3,500 A continuous must pass from a transformer's terminal to a brass clamp that doesn't move. The clamp's top face is level and 50 mm wide, with two M8 threads 14 mm either side of the middle; take the line through them as datum. The terminal's upright face, also 50 mm wide, lies 23 mm ahead of that line and looks forward, with two M8 threads 54.5 mm above the clamp's face at the same spacing. Another terminal, of opposite polarity, begins 80 mm up. The transformer's place varies by about 1 mm sideways and in height, and a 10 mm² earth lead with an M6 lug needs a point on the way. Both ends are water-cooled. Make 200 a year.

Two faces at a right angle and no movement call for a plain angle of solid copper. At 50 × 10 mm it has 500 mm², or 7 A/mm². Over the 70 mm between the screw rows, measured round the bend, it has about 2.4 µΩ and loses 30 W, which the cooled ends can take.

It is laser-cut and bent once, with 12 mm inside radius so that the 10 mm copper doesn't crack. The foot's holes and the M6 thread begin only 6.5 and 4 mm from the bend, which would pull them out of shape, so they are drilled after bending. The upright leg lies on the front of the terminal and the foot runs back over the clamp. Both go 17 mm beyond their screws, for contact area. The upright leg thus ends at 71.5 mm, 8.5 mm below the other terminal.

The upper holes are 10 mm for M8 screws, which gives the transformer 1 mm of play each way, sideways and in height. Those in the foot are 9 mm. An M6 thread for the earth lead sits 29 mm up and 8 mm off the middle, above the bend and below the screws.

The model, in FreeCAD:

```python
"""Bus bar.

x runs to the rear from the terminal's face, z up from the clamp's face: the brief's datum line lies at x = 23, z = 0.
"""

import math

import FreeCAD as App
import Part
from FreeCAD import Vector

LOWER_Z = 64
CLAMP_W = 50
CLAMP_IN = 38
BUS_X = 53
LUG_Y = 14
CORE_X = 177
CORE_Z = 178
SECONDARY_FRONT = -124
SECONDARY_GAP = 8
PAD_L, PAD_H, PAD_GROOVE = 25, 35, 2
PAD_Z = (SECONDARY_GAP + PAD_H) / 2
PAD_X = CORE_X + SECONDARY_FRONT + PAD_GROOVE - PAD_L
BUS_HOLE = 10
BUS_T = 10
BUS_R = 12
STRAP_END = 17
BUS_EARTH = (8, 131)
CLEAR = {3: 3.4, 4: 4.5, 5: 5.5, 6: 6.6, 8: 9, 10: 11}
UP = Vector(0, 0, 1)
REAR = Vector(1, 0, 0)
FRONT = Vector(-1, 0, 0)

BUS_RISE, BUS_REACH = CORE_Z - PAD_Z - LOWER_Z - CLAMP_IN, BUS_X - PAD_X
BUS_HOLES = [(Vector(-BUS_T, BUS_EARTH[0], BUS_EARTH[1] - LOWER_Z - CLAMP_IN), REAR, 6)]
for y in (-LUG_Y, LUG_Y):
    BUS_HOLES.append((Vector(0, y, BUS_RISE), FRONT, BUS_HOLE))
    BUS_HOLES.append((Vector(BUS_REACH, y, 0), UP, CLEAR[8]))

top, toe = BUS_RISE + STRAP_END, BUS_REACH + STRAP_END


def point(x, z):
    return Vector(x, -CLAMP_W / 2, z)


def line(start, end):
    return Part.LineSegment(point(*start), point(*end)).toShape()


def bend(radius):
    """Quarter arc of the bend, from the upright strap to the foot."""
    x, z = BUS_R, BUS_T + BUS_R
    mid = radius * math.sqrt(0.5)
    return Part.Arc(point(x - radius, z), point(x - mid, z - mid), point(x, z - radius)).toShape()


section = Part.Wire([
    bend(BUS_R + BUS_T),
    line((BUS_R, 0), (toe, 0)),
    line((toe, 0), (toe, BUS_T)),
    line((toe, BUS_T), (BUS_R, BUS_T)),
    bend(BUS_R),
    line((0, BUS_T + BUS_R), (0, top)),
    line((0, top), (-BUS_T, top)),
    line((-BUS_T, top), (-BUS_T, BUS_T + BUS_R)),
])
part = Part.Face(section).extrude(Vector(0, CLAMP_W, 0))
for at, way, d in BUS_HOLES:
    part = part.cut(Part.makeCylinder(d / 2, BUS_T, at, way))

result = part
Part.show(result)
```
